This plate closes a gear train and carries the motor. Positions are x, y from the output axis; z = 0 is its seat on the housing's posts.

- Posts, M3: (−10, ±27.5), (12, ±27.5), (33, 27.5), (57, −27.5).
- Upper bush, 12 outside, pressed in at (0, 0).
- Gear pins, 3 mm, reaching z = 2.8: (24.47, −11.41), (44.16, −13.48), (56.21, −0.10).
- Motor on top at (49.36, 14.58): 12 mm pilot, 2 long; three M3 screws from below on a 22 circle, at 90°, 210° and 330°.
- Two cable clips on top, M3 × 5 screws through 2.2 mm feet: (43, −19), (31.64, −1.14).
- A 3 mm bundle of leads, already fixed at its lower end, rises at (64.5, −19).

Gear teeth turn 0.7 below; the gears' 6 mm hubs, round the pins, end 0.2 below. The housing leaves x −23.9 to 69.9 and y ±32.1, less 6.7 mm corner lands, rounded 4.7. 3,000 a year.

Everything here is a hole in one plane, so a flat sheet does it: 3 mm 5052 aluminium, laser-cut, with the seats and the pin holes reamed and the edges tumbled so that they don't cut the leads.

The three pins stand in another part, and three close holes would fight each other. One is 3.02 and places the plate. The farthest, 33.7 mm away, is 3.1 and stops it turning; the middle one is 3.2 and stays clear. All three are countersunk below, to find the pins as the plate comes down.

Gear teeth pass 0.7 mm under it, so the motor's screws are countersunk from below. The clip screws enter 2.8 mm and end within the thickness.

The leads are fixed only at their lower end, so they could be threaded through a hole, but that would have to be done while the plate is brought down on its pins. An 8 mm notch, open to the edge, comes down round them instead. The corners are cut off by 11 mm to clear the housing's lands.

CAD program (FreeCAD, mm):

```python
"""Gear plate."""

import FreeCAD as App
import Part
from FreeCAD import Vector
from math import cos, radians, sin

CASE_L = 101
CASE_W = 71.3
CASE_X = 23
END_X = CASE_X + CASE_L / 2
PLUG_Y = -19
MODULE = 0.6
PINION_Z, FIRST_Z, SECOND_Z, THIRD_Z, OUTPUT_Z = 15, 39, 45, 51, 75
TOP_BUSH_D = 12
TRAIN_ANGLES = [-25, -6, 48, 115]  # from the output to each cluster and on to the motor
TRAIN_TEETH = [OUTPUT_Z, THIRD_Z, SECOND_Z, FIRST_Z]
DECK_T, DECK_IN, DECK_CORNER, NOTCH_X, NOTCH_W = 3, 4.2, 11, 60.5, 8
PIN_HOLES, PIN_MOUTH = [3.02, 3.2, 3.1], 3.8  # the first hole places the plate, the last stops it turning, the middle one is clear
POST_Y = 27.5
M3_CLEAR = 3.4
M3_SINK = 6.8
BOARD_POSTS = [(x, y) for x in (-10, 12) for y in (-POST_Y, POST_Y)]
DECK_POSTS = [(33, POST_Y), (57, -POST_Y)]
MOTOR_PILOT = 12
MOTOR_PCD = 22
MOUNT_REACH = 9
TIES, TIE_WAYS = [(52, PLUG_Y), (38, -7.5)], [180, 135]  # where the cable clips hold the leads, and the ways from there to the clips' screws


def polar(r, angle, about=(0, 0)):
    return about[0] + r * cos(radians(angle)), about[1] + r * sin(radians(angle))


AXES = [(0, 0)]  # of the output, the three clusters and the motor
for way, teeth in zip(TRAIN_ANGLES, TRAIN_TEETH):
    AXES.append(polar(MODULE * (teeth + PINION_Z) / 2, way, AXES[-1]))
PINS, MOTOR_AT = AXES[1:4], AXES[4]
MOTOR_HOLES = [polar(MOTOR_PCD / 2, 90 + 120 * k) for k in range(3)]
MOTOR_SCREWS = [(MOTOR_AT[0] + x, MOTOR_AT[1] + y) for x, y in MOTOR_HOLES]
MOUNT_SCREWS = [polar(MOUNT_REACH, way, at) for at, way in zip(TIES, TIE_WAYS)]
DECK_SEATS = [((0, 0), TOP_BUSH_D), (MOTOR_AT, MOTOR_PILOT + 0.05)]


def octagon(x0, x1, width, corner):
    y = width / 2
    points = [
        (x0, corner - y), (x0 + corner, -y), (x1 - corner, -y), (x1, corner - y),
        (x1, y - corner), (x1 - corner, y), (x0 + corner, y), (x0, y - corner),
    ]
    return Part.Face(Part.makePolygon([Vector(px, py, 0) for px, py in points + points[:1]]))


def deck():
    outline = octagon(END_X - CASE_L + DECK_IN, END_X - DECK_IN, CASE_W - 2 * DECK_IN, DECK_CORNER)
    body = outline.extrude(Vector(0, 0, DECK_T))
    # for the bundle of leads
    body = body.cut(Part.makeBox(CASE_L, NOTCH_W, DECK_T, Vector(NOTCH_X, PLUG_Y - NOTCH_W / 2, 0)))
    corners = [e for e in body.Edges if abs(e.CenterOfMass.z - DECK_T / 2) < 1e-4]
    return body.makeFillet(1.5, corners)


def hole(at, r):
    return Part.makeCylinder(r, DECK_T + 2, Vector(at[0], at[1], -1))


def sunk_hole(at, r, mouth_r):
    """A hole with a 90 degree countersink in the underside."""
    sink = Part.makeCone(mouth_r, 0, mouth_r, Vector(at[0], at[1], 0))
    return hole(at, r).fuse(sink)


plate = deck()
for at, d in DECK_SEATS:
    plate = plate.cut(hole(at, d / 2))
for at, d in zip(PINS, PIN_HOLES):
    plate = plate.cut(sunk_hole(at, d / 2, PIN_MOUTH / 2))
for at in BOARD_POSTS + DECK_POSTS:
    plate = plate.cut(hole(at, M3_CLEAR / 2))
for at in MOUNT_SCREWS:  # M3; the screws end within the plate, clear of the gears
    plate = plate.cut(hole(at, 1.5))
for at in MOTOR_SCREWS:
    plate = plate.cut(sunk_hole(at, M3_CLEAR / 2, M3_SINK / 2))

result = plate
Part.show(result)
```
